One front wall for the battery box of a robotic mower, please. It carries the sprung bumpers and leans forward 7°.

Use the bottom edge and the centre line as datum. The box is 304 mm wide, and the wall ends 154 mm up, where rain can run down its face. On each side, at heights 9 and 109, two plungers of 7.94 mm pass through, 18 and 116 mm from centre. A bar hit at one end rocks by up to 6°, and the outer plunger then shifts sideways. Guide blocks behind are held by 2.9 mm screws at 58 and 92 mm, same heights. Corner angles take M3 screws 140 mm from centre, at heights 36 and 92.

After 10 mm of stroke, 12 mm washers on the plungers land on the wall, with what's left of a 2 J bump. Fully pressed, the upper bars still reach 23 mm ahead of the face at height 117, and they must touch an obstacle first. Sun and showers.

The wall has to take knocks and stay outdoors, so I use 3 mm ASA sheet, which is tough and stands sunlight. For one piece it's cut by laser with all its holes, then bent hot over a form.

The bend is at the top: a 16 mm visor turned through 135°, so that it slopes forward and down. It stiffens the free edge and drops rain ahead of the plunger holes. Its lip stands 18.5 mm out from the face. With the lean that leaves the pressed upper bars about 1 mm in front, so a visor 2 mm longer would touch first. That's for a bar pressed evenly. A thin post at the wall's corner, 36 mm beyond the outer plunger, rocks the bar, which there goes 36 × 10 / 98 = 3.7 mm deeper than the plunger. The bar still touches first, but the visor then meets the post before the washer lands, and takes the rest of that knock. That's nearly all of the 2 J, as the spring has stored only 0.1 J by then, and it can crack the visor. So the visor must come down from 16 to 10 mm. It slopes 45 + 7 = 52° from level, so its lip then stands 6 × cos 52° = 3.7 mm further back, behind the rocked bar and still ahead of the plunger holes.

The inner plungers run in round 8.4 mm holes. The outer ones get slots 9.6 mm long, which let a bar rock but still leave 1.2 mm under the edge of a 12 mm stop washer that lands centrally. Screw holes are 3.4 mm. There's also a 9 × 3.5 mm slot near the top. A thin post met at full speed can still mark the sheet near a washer.

CAD program (CadQuery, mm):

```python
"""Front wall."""

import math
import cadquery as cq

SIDES = (-1, 1)
CLEAR = {3: 3.4, 4: 4.5, 5: 5.5, 6: 6.6, 8: 9, 12: 13}  # clearance holes
EAR_X = 152
BOX_X = EAR_X
BOX_T = 3
BOX_H = 154
VISOR = 16  # as drawn; must become 10, to stay behind a rocked bar
VISOR_ANGLE = 135
BOX_IN = BOX_X - BOX_T
ANGLE_FRONT = (36, 92)
ANGLE_HOLE = 9
BAR_ROWS, PLUNGERS, BLOCK_SCREWS = (9, 109), (18, 116), (58, 92)
PLUNGER_BORE = 8.4


def on_bend(radius, angle):
    """Point (y, z) on the visor's bend, at an angle from where the bend begins."""
    a = math.radians(angle - 90)
    return BOX_H + radius * math.cos(a), 2 * BOX_T + radius * math.sin(a)


def both_sides(places):
    return [(s * x, y) for x, y in places for s in SIDES]


wall = (
    cq.Workplane("YZ")
    .moveTo(0, 0)
    .lineTo(BOX_H, 0)
    .threePointArc(on_bend(2 * BOX_T, VISOR_ANGLE / 2), on_bend(2 * BOX_T, VISOR_ANGLE))
    .polarLine(VISOR, VISOR_ANGLE)
    .polarLine(BOX_T, VISOR_ANGLE + 90)
    .polarLine(VISOR, VISOR_ANGLE + 180)
    .threePointArc(on_bend(BOX_T, VISOR_ANGLE / 2), (BOX_H, BOX_T))
    .lineTo(0, BOX_T)
    .close()
    .extrude(BOX_X, both=True)
)
wall = wall.edges("|Z").fillet(1)  # lower corners
wall = wall.edges("|(0,1,1)").fillet(1)  # corners of the visor

wall = (
    wall.copyWorkplane(cq.Workplane("XY"))
    .pushPoints(both_sides([(PLUNGERS[0], row) for row in BAR_ROWS]))
    .circle(PLUNGER_BORE / 2)
    .cutBlind(BOX_T)
    .pushPoints(both_sides([*((x, row) for x in BLOCK_SCREWS for row in BAR_ROWS),
                            *((BOX_IN - ANGLE_HOLE, h) for h in ANGLE_FRONT)]))
    .circle(CLEAR[3] / 2)
    .cutBlind(BOX_T)
    .pushPoints(both_sides([(PLUNGERS[1], row) for row in BAR_ROWS]))  # the outer plungers have room for a bar to rock
    .slot2D(PLUNGER_BORE + 1.2, PLUNGER_BORE)
    .cutBlind(BOX_T)
    .pushPoints([(36, 124)])
    .slot2D(9, 3.5)
    .cutBlind(BOX_T)
)

result = wall
```
